A small preamplifier hangs in the lead of a load cell, among grit and oil mist. Its chassis is done; this is the housing that slides over it. Heights start at the inner face of the chassis' end plate.

- End plate: 27 mm square, corners R2.
- Chassis: 22.7 square, corners R5.5, 45 high. Its top has two M2 threads 18 apart, on the centre line parallel to the trimmers' side, and midway between them a 9 mm hole that clears the gland's thread.
- Four screw tips, 2.5 mm thick, stand 0.4 above the end plate on an 18.3 mm square.
- Top centre: a cable gland, M8 × 1, thread 8 long, fixed to this part.
- Two trimmers are set through one side. Seen from outside they are 7.3 left at height 34.05, and 4.8 right at 17.45. Rubber plugs for 4 mm holes close them, with heads 6 × 0.8; they grip a 1.2 mm wall.
- It screens the circuit.
- 300 a year.

Screening and a thread for the gland both ask for metal, so the box is milled from solid 6061-T6. It is 27 mm square like the end plate, and 48 high.

The room is 23 square, 0.15 clear of the chassis on each side, and leaves 2 mm walls. It is 45 deep, and its R5.5 corners let a stiff 10 mm cutter reach the bottom. Those corners would foul the four screw tips by 0.2 mm, so the mouth is opened to R3.5, which clears them by 0.6. For the tips 1.5 mm of depth would do; a trimmer hole asks for more.

The top is 3 thick: enough for three turns of the gland's thread, and for the two 2.4 mm holes of the M2 screws. Each trimmer hole is 4 mm with a recess 6.5 across and 0.8 deep. At the right one that leaves the 1.2 mm wall that the plug wants and puts its head flush. The left one lies at the room's corner. With R5.5 there, the wall under the recess would grow to 2.3, and the plug couldn't snap in behind it on that side. So the mouth's R3.5 corners go 37 deep, just past that hole, cut with a long 6 mm cutter. The wall there is 1.45 at most, which the rubber takes up. The top's outer edges are rounded by 1.5.

The model, in CadQuery:

```python
"""Amplifier box. Z = 0 is the outer face of the chassis' end plate, 3 below the inner face that heights start from."""

import cadquery as cq

CLEAR = {2: 2.4, 2.5: 2.9, 3: 3.4, 4: 4.5, 5: 5.5, 6: 6.6, 8: 9}
AMP_W = 27
AMP_L = 51
AMP_R = 2
AMP_END_T = 3
AMP_WALL = 2
AMP_ROOM_R = 5.5
AMP_SCREW_PITCH = 18
AMP_TOP_R = 1.5
AMP_MOUTH_R, AMP_MOUTH_L = 3.5, 37  # the corners of the box's mouth clear the four screw tips on the end plate, and reach past the left trimmer hole, so that its plug snaps in
BRIDGE_T = 4
BOARD_Z = (AMP_L - BRIDGE_T) / 2
TRIMMERS, TRIMMER_SCREW = {"zero": (-6.1, 14.2), "gain": (6, -2.4)}, (-1.2, -0.65)  # places on the board, and a trimmer's screw from its middle
TRIM_HOLE_D = 4
TRIM_RECESS = (6.5, 0.8)
GLAND_THREAD = (8, 1)


def rounded_block(width, length, radius):
    """A square block with rounded corners, up from the box's mouth."""
    return (
        cq.Workplane("XY", origin=(0, 0, AMP_END_T))
        .rect(width, width)
        .extrude(length)
        .edges("|Z")
        .fillet(radius)
    )


def amplifier_screws():
    return [(s * AMP_SCREW_PITCH / 2, 0) for s in (-1, 1)]


def trimmer_holes():
    return [(x + TRIMMER_SCREW[0], z + TRIMMER_SCREW[1]) for x, z in TRIMMERS.values()]


room = rounded_block(AMP_W - 2 * AMP_WALL, AMP_L - 2 * AMP_END_T, AMP_ROOM_R)
mouth = rounded_block(AMP_W - 2 * AMP_WALL, AMP_MOUTH_L, AMP_MOUTH_R)

box = (
    rounded_block(AMP_W, AMP_L - AMP_END_T, AMP_R)
    .faces(">Z")
    .edges()
    .fillet(AMP_TOP_R)
    .cut(room)
    .cut(mouth)
)
box = (
    box.copyWorkplane(cq.Workplane("XY", origin=(0, 0, AMP_L)))
    .hole(GLAND_THREAD[0], AMP_END_T)
    .copyWorkplane(cq.Workplane("XY", origin=(0, 0, AMP_L)))
    .pushPoints(amplifier_screws())
    .hole(CLEAR[2], AMP_END_T)
)
box = (
    box.copyWorkplane(cq.Workplane("XZ", origin=(0, -AMP_W / 2, BOARD_Z)))
    .pushPoints(trimmer_holes())
    .cboreHole(TRIM_HOLE_D, *TRIM_RECESS, depth=AMP_W / 2)  # in the side at -Y
)

result = box
```
